This is the lower half of a cargo compartment's lining in a hotel delivery robot. Heights are from the sheet shelf it rests on, distances from the robot's centre. The front opening, 320 mm wide, begins at 2.5 mm, in a frame whose inner face is 217.5 mm forward and curves back with a 47.5 mm radius from 136 mm either side of the middle. An upper half meets it at 137.5 mm, where the inside is 324 mm wide, ends 202 mm back and has 12 mm corners; that half has a rebate 2.8 mm deep and 1.4 mm wide round its inner edge. Steel plates stand 332 mm apart at the sides. The shelf has two M4 press nuts, 138 mm to either side and 172 mm back. It carries 6 kg, must hold half a litre spilt on the level, and has to be fastened from inside the compartment. We need 2,000 a year.

The shelf carries the 60 N, so the tray only has to be a clean, tight skin: white ABS, 2.5 mm thick. That thickness brings the floor level with the opening's lower edge.

It is moulded over one core. The sides flare by 2 mm over the 135 mm depth, which is the draft and also meets the upper half's 324 mm. A lip 2.5 mm high and 1.1 mm thick enters the rebate and places the halves for gluing.

The front is open and follows the frame's curve with 0.5 mm of clearance. Half a litre on about 320 × 410 mm stands 3.8 mm deep, so a 6 mm rim across the front holds it; on a ramp, or round a large parcel, it would run over. The two screw holes at the back go through bosses 8 mm high, above the rim, so on the level a spill leaves over the front before it reaches them. When the robot climbs a ramp, the spill gathers at the back: at 1:12, half a litre stands about 14 mm deep at the bosses and covers them. The screws therefore need bonded sealing washers.

The part in CadQuery (millimetres):

```python
"""Lower tray. z = 0 is its joint with the upper half (the hood), 137.5 above the shelf; the bezel is the frame in front."""

import cadquery as cq

SIDES = (1, -1)  # right, left; the front opening faces -y
DRAFT = 1
CLEAR = {2.2: 2.7, 2.9: 3.4, 3: 3.4, 4: 4.5, 5: 5.5, 6: 6.6, 8: 9}  # clearance holes by screw size
COLUMN_W, COLUMN_D, COLUMN_R = 412, 480, 70
COLUMN_CORNER = (COLUMN_W / 2 - COLUMN_R, COLUMN_D / 2 - COLUMN_R)
BEZEL_INSET = 20
BEZEL_WALL = 2.5
BOX_W, BOX_BACK, BOX_WALL, BOX_FLARE, BOX_R, HOOD_H = 320, 200, 2.5, 2, 10, 100
BOX_INSET, BOX_RIM_INSET = BEZEL_INSET + BEZEL_WALL + 0.5, BEZEL_INSET + BEZEL_WALL + 1  # the liners' mouths and the trays' rims stand clear behind the bezel
LOWER_BOX_H = 235
BOX_SCREWS = [(s * 138, 172) for s in SIDES]
LOWER_RIM = 6
BOX_SCREW_BOSS = 8


def outline(points):
    """A closed outline through (u, v) or (u, v, corner radius)."""
    corners = [p[:2] for p in points]
    shape = cq.Sketch().polygon([*corners, corners[0]])
    for u, v, radius in (p for p in points if len(p) == 3):
        shape = shape.vertices(cq.selectors.NearestToPointSelector((u, v, 0))).fillet(radius).reset()
    return shape


def level(z):
    """The plane at that height, with x and y on it."""
    return cq.Workplane("XY", origin=(0, 0, z))


def round_the_plan(section, corner, floor=None):
    """The section (radius from a corner's centre, z) led round a rounded-square plan; floor: two heights between which the middle is filled."""
    cx, cy = corner
    shape = outline(section)
    across = cq.Workplane("XZ", origin=(cx, cy, 0)).placeSketch(shape)
    along = cq.Workplane("YZ", origin=(cx, cy, 0)).placeSketch(shape)
    ring = across.revolve(90, (0, 0, 0), (0, 1, 0)).union(across.extrude(cy)).union(along.extrude(-cx))
    if floor:
        ring = ring.union(level(floor[0]).rect(cx, cy, centered=False).extrude(floor[1] - floor[0]))
    return ring.mirror("XZ", union=True).mirror("YZ", union=True)


def liner_form(height, grow):
    """The shape of a tray, grow outside its inner face; its rim lies at z = 0."""
    far = -(height + grow)
    section = [(0, 0), (BOX_R + BOX_FLARE + grow, 0), (BOX_R + grow, far, 3 + grow), (0, far)]
    form = round_the_plan(section, (BOX_W / 2 - BOX_R, 1.5 * BOX_BACK - BOX_R), (0, far))
    return form.translate((0, -BOX_BACK / 2, 0))


def liner_rim(grow, height):
    half = BOX_W / 2 + BOX_FLARE + grow
    back = BOX_BACK + BOX_FLARE + grow
    return (
        level(0)
        .center(0, (back - COLUMN_D) / 2)
        .rect(2 * half, back + COLUMN_D)
        .extrude(height)
        .edges("|Z")
        .fillet(BOX_R + BOX_FLARE + grow)
    )


def liner_half(height):
    """A tray, open toward the bezel; a lip on its rim enters a rebate in the hood's."""
    lip = liner_rim(1.2, 2.5).cut(liner_rim(0.1, 2.5))
    column = (
        level(-height - 10)
        .rect(COLUMN_W - 2 * BOX_INSET, COLUMN_D - 2 * BOX_INSET)
        .extrude(2 * height + 20)
        .edges("|Z")
        .fillet(COLUMN_R - BOX_INSET)
    )
    behind = level(-height - 10).center(0, COLUMN_D / 2).rect(2 * BOX_W, COLUMN_D).extrude(2 * height + 20)
    return (
        liner_form(height, BOX_WALL)
        .cut(liner_form(height, 0))
        .union(lip)
        .intersect(column.union(behind))
    )


def liner_tray(height, rim_h):
    edge, floor = COLUMN_R - BOX_RIM_INSET, -height
    foot = [(edge - BOX_WALL, floor, BOX_WALL / 2), (edge - 2 * BOX_WALL, floor), (edge - 2 * BOX_WALL, floor - 0.5), (edge, floor - 0.5)]
    front = level(floor - BOX_WALL).center(0, -COLUMN_D / 2).rect(2 * BOX_W, COLUMN_D).extrude(BOX_WALL + rim_h)
    rim = (
        round_the_plan([(edge - 0.3, floor + rim_h, 0.8), (edge - 2.2, floor + rim_h, 0.8), *foot], COLUMN_CORNER)
        .intersect(front)
        .intersect(liner_form(height, 1))
    )
    bosses = level(floor).pushPoints(BOX_SCREWS).circle(8.6 / 2).extrude(BOX_SCREW_BOSS, taper=DRAFT)
    holes = level(floor - BOX_WALL).pushPoints(BOX_SCREWS).circle(CLEAR[4] / 2).extrude(BOX_WALL + BOX_SCREW_BOSS)
    return liner_half(height).union(rim).union(bosses).cut(holes)


result = liner_tray(LOWER_BOX_H - HOOD_H, LOWER_RIM)
```
